Two of these hold the rover's 15 kg battery down on its deck. They must come off from above when the pack is lifted out.

Datum: deck face and the battery's centre. The pack is 330 long and 190 wide, with top edges rounded by 4. It stands on a foam mat that should be pressed from 4 to 2.8 mm; its top is then 170.8 above the deck. Each strap crosses the 330 length, centred 80 from the middle of the width. Carrying handles reach to 62 from the middle. M6 threads in the deck are 188 either side of the centre.

Design for 300 N upward on the pair when the rover bounces. The place is dry and dusty. Two for the one rover.

The pack's edge lies 15 mm beyond the strap's centre line and the handle 18 mm inside it, so the strap is 30 wide.

It is a hat folded from one strip of 3 mm sheet: 331 inside, half a millimetre clear at each end, with feet out to 200. The inside height is 170.8, so tightening the feet onto the deck presses the mat to 2.8 mm and the pack can't rattle. The inside bends have a 3 mm radius, less than the pack's 4, so the crown lies flat.

The foot is the weak place. At 75 N a leg and 21 mm to the screw it bends with 1.6 N m, about 46 MPa beside the hole. 5052-H32 carries that and folds at this radius without cracking.

The strip is laser-cut with its holes. These are 7 mm for M6 and take up the spread of four bends.

The part in build123d (millimetres):

```python
"""Battery strap. The deck face is z = 0 and the battery's centre x = 0; y = 0 is the strap's own centre line, 80 from the battery's centre."""

from math import cos, dist, radians, sin
from build123d import *

CHASSIS_TOP = 617
INNER_X = 188
MOUNT_T = 20
FLOOR_T = 3
FLOOR_Z = CHASSIS_TOP + FLOOR_T
BATTERY = (330, 190, 180)
BATTERY_SEAT = 12
MAT_FITTED = 2.8
STRAP_W = 30
STRAP_T = 3
STRAP_FOOT = 200
MOUNT_Z = FLOOR_Z + MOUNT_T
BATTERY_Z = MOUNT_Z - BATTERY_SEAT + MAT_FITTED
STRAP_H = BATTERY_Z + BATTERY[2] - MOUNT_Z + STRAP_T
CLEAR = {3: 3.4, 4: 4.5, 5: 5.5, 6: 6.6, 8: 9, 10: 11, 12: 13.5}


def polar(radius, angle):
    return radius * cos(radians(angle)), radius * sin(radians(angle))


def ring_of(pcd, count, start=0):
    return [polar(pcd / 2, start + 360 * k / count) for k in range(count)]


def outline(corners):
    """A lathe outline from corners (diameter, z) or (diameter, z, chamfer), as points (radius, z)."""
    plain, points = [(c[0] / 2, c[1]) for c in corners], []
    for k, (corner, here) in enumerate(zip(corners, plain)):
        if len(corner) == 2:
            points.append(here)
            continue
        for other in (plain[k - 1], plain[(k + 1) % len(plain)]):
            points.append(tuple(h + (o - h) * corner[2] / dist(here, other) for h, o in zip(here, other)))
    return points


def half_section(corners):
    return Plane.XZ * Face(Wire.make_polygon(outline(corners)))


class Drilled(BasePartObject):
    """A hole of a given length down from each location, with a counterbore (diameter, depth) if wanted."""

    def __init__(self, d, length, counterbore=None):
        wide, deep = counterbore or (d, 0)
        step = [(wide, -deep), (d, -deep)] if counterbore else []
        super().__init__(Solid.revolve(half_section([(0, 0), (wide, 0), *step, (d, -length), (0, -length)]), 360, Axis.Z), mode=Mode.SUBTRACT)


def on_top(z, points):
    return [Pos(x, y, z) for x, y in points]


def hat_section(half, foot, height, t):
    """Sheet folded to a hat, inside radius one thickness: half is the crown's outside, foot the brim's tip."""
    with BuildSketch() as hat:
        Polygon((-foot, 0), (t - half, 0), (t - half, height - t), (half - t, height - t), (half - t, 0), (foot, 0), (foot, t), (half, t), (half, height), (-half, height), (-half, t), (-foot, t), align=None)
        for bends, radius in (([(half - t, 0), (half, height)], 2 * t), ([(half, t), (half - t, height - t)], t)):
            fillet([v for v in hat.vertices() if any(dist((abs(v.X), v.Y), bend) < 0.01 for bend in bends)], radius)
    return hat.sketch


BATTERY_STRAP = (BATTERY[0] / 2 + 0.5 + STRAP_T, STRAP_FOOT, STRAP_H, STRAP_T)
section = BATTERY_STRAP
pitch = 2 * INNER_X

with BuildPart() as band:
    extrude(Plane.XZ * hat_section(*section), STRAP_W / 2, both=True)
    with Locations(on_top(STRAP_T, ring_of(pitch, 2))):
        Drilled(CLEAR[6] + 0.4, STRAP_T)

result = band.part
```
